In a flat gearbox, this part lies on the steel floor and holds four gears at their heights: 1.4, 3.9, 3.4 and 0.9 mm above the floor, on fixed 2.22 mm pins at (6.80, 11.31), (12.11, -0.33), (5.35, -11.15) and (-6.87, -11.93), each with a foot flange 3.2 mm across and 0.4 high. It is located by two 2.4 mm holes through the 0.8 mm floor at (0, ±20.3), and must clear a 10 mm motor boss at the origin, two 4.5 mm screw heads at radius 8 on a line at 21 degrees, an output gear of 9.4 mm tip radius at (-13.4, 0) from 0.9 mm up, and the first gear's wheel of 10.5 mm. The floor is flat to 44 mm, a wheel pressed on the second gear's 6.4 mm spigot must not slip down, thrust is light, in grease at up to 60 °C; 500,000 a year.

Four heights, two locating points and several openings in one thin piece suit injection moulding. Glass-filled nylon keeps a 0.8 mm plate stiff in warm grease.

The disc is 43.6 mm across, so it stays inside the floor's corner radius. It is cut open under the output gear, which would otherwise run only 0.1 mm above it. A 10.3 mm hole clears the motor boss, and a 4.8 mm wide slot clears both screw heads.

Each pin gets a boss that ends at its gear's height, 3.8 mm across at the top, or 5.2 mm on the lowest. The 2.4 mm bores clear the pins, and 3.5 mm recesses underneath clear their flanges. Two 2.46 mm pegs press into the floor and end 0.05 mm short of its outer face.

Beside the second boss a rib, 4 mm long from the pin's centre, rises to 3.7 mm. It reaches past the spigot's edge, so the pressed-on wheel can drop only 0.2 mm. Bosses and rib taper by 1 degree for release.

The model, in OpenSCAD:

```openscad
// Carrier. Pegged to the floor of the cup over the pins' flanges, it sets each gear's height, and is open under the output gear.
// A rib, which ends short of the second wheel's gates, keeps that wheel on its spigot

$fn = 96;
eps = 0.01;

SHEET = 0.8;
PEG_SPAN = 40.6;  // two holes in the floor
PEG_HOLE = 2.4;
OUTPUT_OFFSET = 13.4;
END_PLAY = 0.2;
LEAD_IN = 0.25;
MESHES = [  // module, pinion teeth and wheel teeth, from the motor to the output
    [0.4, 15, 51],
    [0.8, 13, 19],
    [0.5, 16, 35],
    [0.5, 14, 35],
    [0.8, 12, 22],
];
HEADINGS = [59, -65.5, -122];  // from the motor to pin 1, on to pin 2, on to pin 3
PIN_FLANGE_D = 3.2;
PIN_FLANGE_H = 0.4;
FLOOR_PRESS = 0.06;  // pins, pegs and bush in the floor, short of its outer face
FLOOR_SUNK = 0.05;
ROW_GAP = 0.5;
LOW_ROW_TOP = 3.2;
PLASTIC_GAP = 0.6;  // the gap under and over each plastic wheel also takes the stubs of its gates
WHEEL_1_W = 1.9;
PINION_4_FOOT = 0.9;
PINION_OVER = 0.3;
CARRIER_D = 43.6;
CARRIER_T = 0.8;
CARRIER_BOSS = 3.8;
CARRIER_PAD = 5.2;
CARRIER_BORE = 2.4;
CARRIER_SCREW_HOLE = 4.8;
CARRIER_RIB_L = 4;
CARRIER_PLAY = 0.3;
MOTOR_ANGLE = 21;
BOSS_D = 10;
SCREW_SPAN = 16;
DRAFT = 1;
IN_FLOOR = SHEET - FLOOR_SUNK;
MIDDLE_ROW_FOOT = LOW_ROW_TOP + ROW_GAP;
WHEEL_1_FOOT = CARRIER_T + PLASTIC_GAP;
WHEEL_2_FOOT = WHEEL_1_FOOT + WHEEL_1_W + PLASTIC_GAP;
GEAR_FEET = [WHEEL_1_FOOT, WHEEL_2_FOOT, MIDDLE_ROW_FOOT - PINION_OVER, PINION_4_FOOT];

function polar(radius, angle) = radius * [cos(angle), sin(angle)];
function heading(start, end) = atan2(end.y - start.y, end.x - start.x);

// The four pins and the output, each at its mesh's centre distance from the one before.
spans = [for (mesh = MESHES) mesh[0] * (mesh[1] + mesh[2]) / 2];
OUTPUT = [-OUTPUT_OFFSET, 0];
pin_1 = polar(spans[0], HEADINGS[0]);
pin_2 = pin_1 + polar(spans[1], HEADINGS[1]);
pin_3 = pin_2 + polar(spans[2], HEADINGS[2]);
chord = norm(OUTPUT - pin_3);
swing = acos((pow(chord, 2) + pow(spans[3], 2) - pow(spans[4], 2)) / (2 * chord * spans[3]));
pin_4 = pin_3 + polar(spans[3], heading(pin_3, OUTPUT) + swing);
PINS = [pin_1, pin_2, pin_3, pin_4];
PEGS = [for (way = [1, -1]) [0, way * PEG_SPAN / 2]];

window = MESHES[4][0] * (MESHES[4][2] + 3) / 2;

module slot(span, width) {
    hull()
        for (way = [1, -1])
            translate([way * span / 2, 0])
                circle(d = width);
}

module plate() {
    linear_extrude(CARRIER_T)
        difference() {
            circle(d = CARRIER_D, $fn = 360);
            circle(d = BOSS_D + CARRIER_PLAY);
            rotate(MOTOR_ANGLE)
                slot(SCREW_SPAN, CARRIER_SCREW_HOLE);
            translate(2 * OUTPUT)
                slot(2 * OUTPUT_OFFSET, 2 * window, $fn = 192);
        }
}

module rib() {
    width = CARRIER_T + 0.2;
    height = WHEEL_2_FOOT - END_PLAY - CARRIER_T;
    inset = 2 * height * tan(DRAFT);
    translate([PINS[1].x, PINS[1].y, CARRIER_T - eps])
        rotate(HEADINGS[1])
            translate([CARRIER_RIB_L / 2, 0, 0])
                linear_extrude(height + eps, scale = [1 - inset / CARRIER_RIB_L, 1 - inset / width])
                    square([CARRIER_RIB_L, width], center = true);
}

module boss(top) {
    cylinder(d = CARRIER_PAD, h = PINION_4_FOOT);
    cylinder(r1 = CARRIER_BOSS / 2 + top * tan(DRAFT), r2 = CARRIER_BOSS / 2, h = top);
}

module pin_hole(top) {
    translate([0, 0, -eps]) {
        cylinder(d = CARRIER_BORE, h = top + 2 * eps);
        cylinder(d = PIN_FLANGE_D + CARRIER_PLAY, h = PIN_FLANGE_H + FLOOR_SUNK + eps);
    }
}

module peg() {
    d = PEG_HOLE + FLOOR_PRESS;
    translate([0, 0, -IN_FLOOR])
        hull() {
            cylinder(d = d - 2 * LEAD_IN, h = IN_FLOOR + eps);
            translate([0, 0, LEAD_IN])
                cylinder(d = d, h = IN_FLOOR - LEAD_IN + eps);
        }
}

module carrier() {
    difference() {
        union() {
            plate();
            rib();
            for (i = [0 : len(PINS) - 1])
                translate(PINS[i])
                    boss(GEAR_FEET[i]);
        }
        for (i = [0 : len(PINS) - 1])
            translate(PINS[i])
                pin_hole(GEAR_FEET[i]);
    }
    for (at = PEGS)
        translate(at)
            peg();
}

carrier();
```
